This level plate ties together the chassis of an indoor robot and carries its upper body. x runs across and y backward from the robot's middle.
- M6 from above: posts at (±180, ±103) and (±101, 62), buffer pillars at (±135, −50). M6 from below: upper pillars at (±110, ±135).
- Front caster gussets below: M8 at x ±135, y −174, −139 and −104. Each caster may be pushed back with 160 N, 175 mm below the plate.
- Lidar: M3, ±21 mm about (0, −178), from below.
- Cover brackets: M4 at (±206, ±15).
- Held by M4 from their own side, without nuts: computer at (±83, 135), brake-release brackets at (±109, 205) and (±131, 205).
- Cables: 34 mm grommets at (±45, −25).
- Housing inside: 445 by 495 mm, corners R116, sides and ends slightly bowed.
- Sensors fill the front middle, x ±112, back to y −230.
- 150 a year.

Everything mounts on one level, so a flat laser-cut plate does the job without a fold or a weld. I use 5052-H32 and anodise it.

The casters set the thickness. 160 N at 175 mm is 28 N m. If 50 mm of the plate's width shares it, 6 mm gives 300 mm³ and 93 MPa. At 4 mm it would be 210 MPa, above the alloy's yield of about 190 MPa.

The outline follows the housing about 2 mm inside it, at 441 by 491 mm. A notch 236 mm wide cuts the front edge back to y −225, clear of the sensors.

Screws that pass through get clearance holes. The computer and the release brackets get M4 threads in the plate itself, which 6 mm is thick enough to hold.

The part in build123d (millimetres):

```python
"""Closing plate."""

import math
from build123d import *

Z = Vector(0, 0, 1)
SIDES = (1, -1)
CLEAR = {3: 3.4, 4: 4.5, 5: 5.5, 6: 6.6, 8: 9}  # ISO 273 medium


def four(x, y, centre=0):
    return [(a * x, centre + b * y) for b in SIDES for a in SIDES]


def both(*spots):
    return [(s * x, y) for x, y in spots for s in SIDES]


def shifted(spots, dx, dy):
    return [(x + dx, y + dy) for x, y in spots]


def tan(angle):
    return math.tan(math.radians(angle))


BASE_W, BASE_L = 464, 514
CORNER_R, END_R, SIDE_R, SIDE_BREAK, BOW = 125, 1000, 800, 70, 6
CLOSING_T = 6
CLOSING_GROW = -11.5
POSTS, SPACERS = four(180, 103) + both((101, 62)), four(110, 135)  # posts below the plate, upper pillars above it
CLOSING_NOTCH = (236, -225)
SIDE_BRACKET_SCREW = (206, 15)
RELEASE_X = 120
RELEASE_Y = 222
RELEASE_Z = 165
RELEASES = both((RELEASE_X, RELEASE_Z))
RELEASE_HOLES = both((11, -17))
RELEASE_SCREWS = [spot for x, _ in RELEASES for spot in shifted(RELEASE_HOLES, x, RELEASE_Y)]
CASTER_X, CASTER_Y = 135, 168
RISER_HOLES = (6, -29, -64)
RISER_SCREWS = both(*((CASTER_X, -CASTER_Y - y) for y in RISER_HOLES))
STOPS = both((CASTER_X, -50))
COMPUTER_Y = 135
COMPUTER_SCREWS = both((83, 0))
LIDAR_Y = -178
LIDAR_SCREWS = four(21, 21)
CLOSING_WAYS = both((45, -25))
WAY_D = 34


def circles(d, spots):
    with Locations(spots):
        Circle(d / 2, mode=Mode.SUBTRACT)


def rounded_path(points, radii, left=0):
    """Lines and arcs along a polyline with rounded corners, set off to its left."""
    points = [Vector(p) for p in points]
    ways = [(b - a).normalized() for a, b in zip(points, points[1:])]
    here, edges = points[0] + Z.cross(ways[0]) * left, []
    for corner, a, b, r in zip(points[1:], ways, ways[1:], radii):
        hand = math.copysign(1, a.cross(b).Z)
        centre = corner - a * r * tan(a.get_angle(b) / 2) + Z.cross(a) * hand * r
        arc = [centre + Z.cross(w) * (left - hand * r) for w in (a, (a + b).normalized(), b)]
        edges += [Edge.make_line(here, arc[0]), Edge.make_three_point_arc(*arc)]
        here = arc[2]
    return [*edges, Edge.make_line(here, points[-1] + Z.cross(ways[-1]) * left)]


def half_plan(start=0):
    """Corners and radii of the front half of the base, anticlockwise."""
    half, tip = BASE_W / 2, BASE_L / 2 + END_R * (1 / math.cos(math.radians(BOW)) - 1)
    x = (half - (tip - SIDE_BREAK) * tan(BOW)) / (1 - tan(BOW) ** 2)
    right = [(x, x * tan(BOW) - tip), (half, -SIDE_BREAK), (half, -start)]
    return [*((-u, v) for u, v in right[::-1]), (0, -tip), *right], [SIDE_R, CORNER_R, END_R, CORNER_R, SIDE_R]


def plan(grow, z=0):
    front = rounded_path(*half_plan(), -grow)[1:-1]
    rear = [e.rotate(Axis.Z, 180) for e in front]
    flats = [Edge.make_line(a[-1] @ 1, b[0] @ 0) for a, b in ((front, rear), (rear, front))]
    return Pos(0, 0, z) * Face(Wire([*front, flats[0], *rear, flats[1]]))


def front_notch(width, y):
    with Locations((0, y - 20)):
        RectangleRounded(width, 40, 8, mode=Mode.SUBTRACT)


with BuildPart() as plate:
    with BuildSketch():
        add(plan(CLOSING_GROW))
        front_notch(*CLOSING_NOTCH)
        circles(CLEAR[6], POSTS + SPACERS + STOPS)
        circles(CLEAR[8], RISER_SCREWS)
        circles(CLEAR[3], shifted(LIDAR_SCREWS, 0, LIDAR_Y))
        circles(CLEAR[4], four(*SIDE_BRACKET_SCREW))
        circles(4, shifted(COMPUTER_SCREWS, 0, COMPUTER_Y) + RELEASE_SCREWS)
        circles(WAY_D, CLOSING_WAYS)
    extrude(amount=CLOSING_T)

result = plate.part
```
